- Left outer panel of a hand-launched drone, 349 mm long. Datum: root leading edge, on the chord plane.
- Two carbon sleeves enter the root: 9 mm across, 28 aft, 3 up, 130 deep; and 7 mm, 110 aft, 2 up, 60 deep.
- A metal tongue, 14 × 2 mm, lies 25 deep at 90 aft, its underside 4 up.
- A 3 mm plywood rib is glued to the root face.
- Servo tray, 48.5 × 26 mm and 35 mm wide at the servo's ears, open upward, from 11.5 to 60 outboard, centred 58 aft; its lead leaves at the root.
- Aileron hinge: 189 aft at the root, swept forward 23°, 2.5 up.
- The aileron's link dips low at the tray's outer end, and needs the upper skin cut down to 10.3 up, from 48 to 63 outboard and from 44 to 75 aft.
- Tip block, 28 × 18 × 4.4 mm, centred 14 aft and 1.5 down.
- Three glass-fibre rods of 2 mm and one of 1.5 mm stiffen the panel; a 0.05 mm film covers it.
- Lift: 22 N, centred 150 outboard.
- It must survive belly landings. 300 a year.

Rods, film and sleeves take the bending, so the core only has to carry the light shear between them, hold the shape and take knocks. Moulded bead foam does that, and at this volume a mould is worth having because it forms every seat in one shot.

The section tapers from 23 mm thick at the root to 9.6 mm at the tip. Ahead of the hinge the chord falls from 188 to 50 mm. The trailing face is 5 mm high, to match the aileron.

Three rods lie in grooves of the upper skin and one in the lower, close under the film, where they work at the greatest depth. Servo tray and upper grooves open upward. The tip block's seat and ten lightening pockets open downward, so two mould halves part cleanly. The pockets leave a 4 mm roof, and the film closes them.

A plain tip block would not lie flush. Its underside is 3.7 mm below the chord plane, but the lower skin at its rear outer corner only 3.0 mm, so it would stand up to 0.7 mm proud. The block's designer is therefore asked to bevel the underside both ways from its middle, by 0.7 mm at the front and rear edges. The block then stands nowhere more than 0.03 mm proud, and the film spans the hollow of up to 0.5 mm that is left. The holes for the tip plate's screws keep 0.7 mm of wall underneath. As both edges are alike, one block serves both wings, and its seat here stays plain.

Sleeve holes, tongue slot and lead passage all run in from the root, so one slide forms them. The sleeve holes are 0.35 mm wider than the tubes, for glue.

CAD program (CadQuery, mm):

```python
"""Left wing, in the aircraft's frame: X runs to the right wing, Y to the nose, Z up.

The brief's datum lies at (-147, 0, 43). The right wing is built first, then mirrored.
"""

from math import cos, pi, radians, sqrt, tan
import cadquery as cq

SPAN = 1000
CHORD_Z = 43  # the chord plane, where the foam moulds part
BODY_X = 137
BODY_RIB_T, BOOM_T, WING_RIB_T, TIP_T = 2, 5, 3, 4
BOOM_X = BODY_X + BODY_RIB_T  # a boom's inner face
ROOT_X = BOOM_X + BOOM_T + WING_RIB_T
TIP_X = SPAN / 2 - TIP_T
LEAD_Y = -58
LEAD_D = 10
TONGUE_Y = -90
TONGUE_Z = 47
TONGUE_T = 2
TONGUE_ROOT_L, TONGUE_ROOT_W = 25, 14  # its wider end, behind the wing's rib
TIP_LEAD = 10  # the leading edge sweeps forward by this much
ROOT_CREST, TIP_CREST = (16, 7), (5.8, 3.6)  # above and below the chord plane
EDGE = 2.5  # half the thickness at the hinge
HINGE_Y = -189
SWEEP = 23
HINGE_GAP = 1.5
JOINERS = ((-28, 46, 8, 9, 130), (-110, 45, 6, 7, 60))  # y, z, tube, sleeve, depth in the wing
SLEEVE_GAP = 0.35
GLUE_GAP = 0.2
RODS = (((148, -31), (478, 0), 1, 2), ((148, -165), (466, -33), 1, 2), ((148, -72), (474, -12), -1, 2), ((150, -127), (488, -17), 1, 1.5))  # from, to, face, diameter
WING_ROOF = 4
WING_POCKETS = (  # x, front edge and rear edge, each inboard and outboard; the film closes them underneath
    ((213, 277), (-38, -38), (-56, -45)), ((283, 347), (-23, -17), (-43, -32)), ((353, 417), (-16, -10), (-30, -19)),
    ((178, 207), (-81, -81), (-101, -101)), ((213, 277), (-64, -53), (-102, -82)), ((283, 347), (-52, -40), (-79, -59)), ((353, 417), (-39, -27), (-57, -37)),
    ((153, 207), (-131, -119), (-158, -136)), ((213, 277), (-111, -90), (-133, -107)), ((283, 347), (-88, -68), (-104, -78)))
TIP_INSERT_L = 28
TIP_INSERT_W = 18
TIP_INSERT_T = 4.4
TIP_SCREW_Y = -14
TIP_SCREW_Z = CHORD_Z - 1.5
SERVO_W = 12.2
SERVO_EARS = 32.3
SERVO_EAR_T = 2.5
LEAD_ROOM = 6
SERVO_X, SERVO_Z = 183, 51.3  # under the ears; on the output's axis
TRAY_FROM = -24.5
TRAY_TO = 24
TRAY_W = 26
TRAY_FLOOR = 1.2
TRAY_NOSE_R = 9
TROUGH_H = 2
LINK_RELIEF, RELIEF_R = ((12, 27), (-17, 14)), 6  # x and y of a step in the skin under the arm's link, level with the trough's rim; the link dips into it at full up aileron
TRAY_BOTTOM = -SERVO_W / 2 - TRAY_FLOOR


def aerofoil(s, crest):
    """Height of the section over the chord plane, at the share s of its chord."""
    s = min(max(s, 0), 1)
    return sqrt(s) * (EDGE + (crest - 0.52 * EDGE) * (1 - s) ** 1.35 / 0.34)


def block(x, y, z):
    """A box between two values on each axis."""
    return cq.Workplane(origin=(x[0], y[0], z[0])).box(x[1] - x[0], y[1] - y[0], z[1] - z[0], centered=False)


def wing_station(x):
    """Leading edge, hinge edge and the crests above and below, at x."""
    t = (x - ROOT_X) / (TIP_X - ROOT_X)
    trail = HINGE_Y + (x - ROOT_X) * tan(radians(SWEEP)) + HINGE_GAP / 2 / cos(radians(SWEEP))
    return TIP_LEAD * t, trail, *(a + (b - a) * t for a, b in zip(ROOT_CREST, TIP_CREST))


def wing_skin(x, y, face):
    lead, trail, above, below = wing_station(x)
    return CHORD_Z + face * aerofoil((lead - y) / (lead - trail), above if face > 0 else below)


def wing_section(x):
    """The section's wire, from the hinge edge over the top and back underneath."""
    lead, trail, above, below = wing_station(x)
    shares = [(1 - cos(pi * k / 28)) for k in range(15)]
    points = [(lead - s * (lead - trail), CHORD_Z + face * aerofoil(s, crest)) for face, crest, run in ((1, above, shares[::-1]), (-1, below, shares[1:])) for s in run]
    return cq.Workplane("YZ", origin=(x, 0, 0)).spline(points, parameters=list(range(len(points)))).close().val()


def wing_loft():
    return cq.Workplane(obj=cq.Solid.makeLoft([wing_section(ROOT_X), wing_section(TIP_X)], True))


def groove(a, b, face, d):
    """A rod's groove, open to the wing's skin."""
    start, end = [cq.Vector(x, y, wing_skin(x, y, face) - face * (d + 0.1)) for x, y in (a, b)]
    along = (end - start).normalized()
    across = along.cross(cq.Vector(0, 0, 1)).normalized() * ((d + GLUE_GAP) / 2)
    floor = cq.Wire.makePolygon([start - along * 1.5 - across, end + along - across, end + along + across, start - along * 1.5 + across], close=True)
    return cq.Workplane(obj=cq.Solid.extrudeLinear(floor, [], cq.Vector(0, 0, 8 * face)))


def tray_room(grow=0):
    across = (-TRAY_W / 2 - grow, TRAY_W / 2 + grow)
    tray = (
        block((TRAY_FROM - grow, TRAY_TO + grow), across, (0, 30))
        .edges("|Z and <X").fillet(2.5 + grow)
        .edges("|Z and >X").fillet(TRAY_NOSE_R + grow)
    )
    ears = (
        block((-1.5 - grow, SERVO_EAR_T + 1.5 + grow), (-SERVO_EARS / 2 - 1.5 - grow, SERVO_EARS / 2 + 1.5 + grow), (0, 30))
        .edges("|Z").fillet(1 + grow)
    )
    return tray.union(ears).translate((SERVO_X, LEAD_Y, SERVO_Z + TRAY_BOTTOM))


def link_relief():
    return block(*LINK_RELIEF, (0, 30)).edges("|Z").fillet(RELIEF_R).translate((SERVO_X, LEAD_Y, SERVO_Z + TROUGH_H))


def under_pockets():
    """What opens downward: the tip insert's pocket, and those that lighten the wing."""
    tip = (
        cq.Workplane(origin=(TIP_X - TIP_INSERT_W - 0.3, TIP_SCREW_Y - TIP_INSERT_L / 2 - 0.3, TIP_SCREW_Z + TIP_INSERT_T / 2 - 10))
        .box(TIP_INSERT_W + 0.3, TIP_INSERT_L + 0.6, 10, centered=False)
    )
    roof = wing_loft().translate((0, 0, -WING_ROOF))
    pockets = [
        cq.Workplane()
        .polyline([*zip(x, front), *zip(x[::-1], rear[::-1])]).close()
        .extrude(2 * CHORD_Z)
        .edges("|Z").fillet(3)
        .intersect(roof)
        for x, front, rear in WING_POCKETS
    ]
    return [tip, *pockets]


def wing_slide():
    """The cores that the root's slide carries: the sleeves' holes, the tongue's slot, and the lead's way, which runs on behind the servo tray."""
    out, tray, behind = ROOT_X - 60, SERVO_X + TRAY_FROM + 3, LEAD_Y - TRAY_W / 2 - 0.3
    cores = [
        cq.Workplane("YZ", origin=(out, y, z)).circle((sleeve + SLEEVE_GAP) / 2).extrude(ROOT_X + depth - out)
        for y, z, _, sleeve, depth in JOINERS
    ]
    slot = block(
        (out, ROOT_X + TONGUE_ROOT_L + 1),
        (TONGUE_Y - TONGUE_ROOT_W / 2 - GLUE_GAP, TONGUE_Y + TONGUE_ROOT_W / 2 + GLUE_GAP),
        (TONGUE_Z - GLUE_GAP / 2, TONGUE_Z + TONGUE_T + GLUE_GAP / 2),
    )
    corners = ((out, LEAD_Y + LEAD_D / 2), (tray, LEAD_Y + LEAD_D / 2), (tray, behind), (SERVO_X - 9, behind), (SERVO_X - 9, behind - LEAD_ROOM), (out, behind - LEAD_ROOM))
    lead_way = cq.Workplane(origin=(0, 0, SERVO_Z + TRAY_BOTTOM)).polyline(corners).close().extrude(LEAD_D - 0.5)
    return [*cores, slot, lead_way]


def wing_pocketed():
    """The right wing as its two mould halves form it."""
    wing = wing_loft()
    for spar in RODS:
        wing = wing.cut(groove(*spar))
    wing = wing.cut(tray_room(0.3)).cut(link_relief())
    for pocket in under_pockets():
        wing = wing.cut(pocket)
    return wing


def make_right_wing():
    wing = wing_pocketed()
    for core in wing_slide():
        wing = wing.cut(core)
    return wing


def make_left_wing():
    return make_right_wing().mirror("YZ")


result = make_left_wing()
```
